An operator sets a router's cutting depth by turning an 8 mm screw with a 2 mm lead, and needs something to hold. The screw stands upright and ends 23.5 mm above the machine's top face. The cutting tool's 48 mm round body passes alongside, its axis 41 mm ahead of the screw's, so there is 17 mm of radius on that side. Turning takes up to about 0.15 N m by estimate. Depth should be countable by feel, in steps of about 0.3 mm or finer. It has to come off for service, and mustn't slip on the screw, which has no flat. Hands will be dusty. 20 a year.

The tool's body sets the diameter. I take 32 mm, which leaves 1 mm of clearance; fingers grip from the sides and back. At that radius 0.15 N m needs 0.15 / 0.016 = 9.4 N, which is easy for two fingers.

Eight flutes make the depth countable: 2 mm / 8 = 0.25 mm from one to the next. They also give dusty fingers a hold.

It is printed in PETG on its top face, 8.5 mm tall, with a bevel round the top. A thread cut in plastic would soon strip under a set screw, so an M3 steel nut drops into a slot from below, and the set screw runs through it onto the shaft. The screw's hole comes out in a flute, and its end stays below the surface.

The part in FreeCAD (millimetres):

```python
"""Knob, on the screw's axis; its underside is at z = 0, 16 mm above the machine's top face."""

import FreeCAD as App
import Part
from FreeCAD import Vector

PLAY = 0.1  # on the diameter of the screw's hole; the nut's slot is thicker than the nut by twice this
LEAD_IN = 0.5
M3_HOLE = 3.4
M3_NUT_AF = 5.7
SCREW_D = 8
HEAD_SINK = 3.5
KNOB_D = 32
KNOB_H = 8.5
KNOB_TOP, KNOB_BEVEL = 26, 2.5
FLUTES, FLUTE_D = 8, 5.6
KNOB_SET_Z, KNOB_NUT_R = 3.6, 6  # set screw and its nut
HEX_NUTS = {2: (4, 1.6), 3: (5.5, 2.4), 5: (8, 2.5)}  # across flats, height; the M5 is a thin nut
REAR = Vector(0, 1, 0)


def about(width, middle=0):
    return middle - width / 2, middle + width / 2


def slab(xs, ys, zs):
    """A box between two values on each axis."""
    low, high = zip(xs, ys, zs)
    return Part.makeBox(*(b - a for a, b in zip(low, high)), Vector(*low))


def make_knob():
    profile = Part.makePolygon([
        Vector(0, 0, 0),
        Vector(KNOB_D / 2, 0, 0),
        Vector(KNOB_D / 2, 0, KNOB_H - KNOB_BEVEL),
        Vector(KNOB_TOP / 2, 0, KNOB_H),
        Vector(0, 0, KNOB_H),
        Vector(0, 0, 0),
    ])
    knob = Part.Face(profile).revolve(Vector(0, 0, 0), Vector(0, 0, 1), 360)

    flute = Part.makeCylinder(FLUTE_D / 2, KNOB_H, Vector(KNOB_D / 2, 0, 0))
    for i in range(FLUTES):
        knob = knob.cut(flute.rotated(Vector(0, 0, 0), Vector(0, 0, 1), i * 360 / FLUTES))

    screw_r = (SCREW_D + PLAY) / 2
    knob = knob.cut(Part.makeCylinder(screw_r, KNOB_H))
    knob = knob.cut(Part.makeCone(screw_r + LEAD_IN, screw_r, LEAD_IN))

    knob = knob.cut(Part.makeCylinder(M3_HOLE / 2, KNOB_D / 2, Vector(0, 0, KNOB_SET_Z), REAR))
    knob = knob.cut(slab(about(M3_NUT_AF), (KNOB_NUT_R - 2 * PLAY, KNOB_NUT_R + HEX_NUTS[3][1]), (0, KNOB_SET_Z + HEAD_SINK)))
    return knob.removeSplitter()


result = make_knob()
Part.show(result)
```
